For transport, brackets are screwed to four flat milled pads on the sides of a robot's column. In service the brackets are off, and each pad's threads need a cover.

1. Each pad has two M8 threads, one 40 mm above the other, and a flat area of about 45 mm wide by 80 mm high round them. On one pad it is only 73 mm high, and ends 14 mm above the upper thread, at the seat of a harness bracket.
2. The cover must stay within the pad, and stand out no more than 15 mm with its screws, whose heads are 13 mm across and 8 mm high.
3. It carries no load, but is taken off and put back with gloves on, and must not bend or cut.
4. Fitters should find the transport points at a glance on a blue machine.
5. Indoor air with oil mist. 4,000 a year.

Nothing here needs more than a flat plate with two holes, so it is laser-cut from S235 sheet, without a bend or a tool of its own.

It measures 26 by 62 mm, inside the pad on all sides, and ends 3 mm below the harness bracket's seat. The 9 mm holes sit 40 mm apart and leave 6.5 mm to the ends and 8.5 mm to the sides, so the 13 mm heads bear fully. At 4 mm thick it doesn't bend under a tightened M8 screw, and with the 8 mm head it stands out 12 mm of the 15 allowed.

The corners have a 3 mm radius, and tumbling takes off the burrs, for the sake of hands. Yellow zinc plating protects the cut edges too, and its colour marks the transport points against the blue.

The model, in build123d:

```python
"""Pad cover."""

import math
from build123d import *

def polar(r, angle):
    return r * math.cos(math.radians(angle)), r * math.sin(math.radians(angle))


def ring(circle, count, first=0):
    return [polar(circle / 2, first + 360 * k / count) for k in range(count)]


CLEARANCE = {3: 3.4, 4: 4.5, 5: 5.5, 6: 6.6, 8: 9, 10: 11, 12: 13.5, 16: 17.5, 20: 22}
THICK = 4
PAD_COVER = (26, 62)

with BuildPart() as cover:
    with BuildSketch():
        RectangleRounded(*PAD_COVER, 3)
        with Locations(*ring(40, 2, 90)):
            Circle(CLEARANCE[8] / 2, mode=Mode.SUBTRACT)
    extrude(amount=THICK)

result = cover.part
```
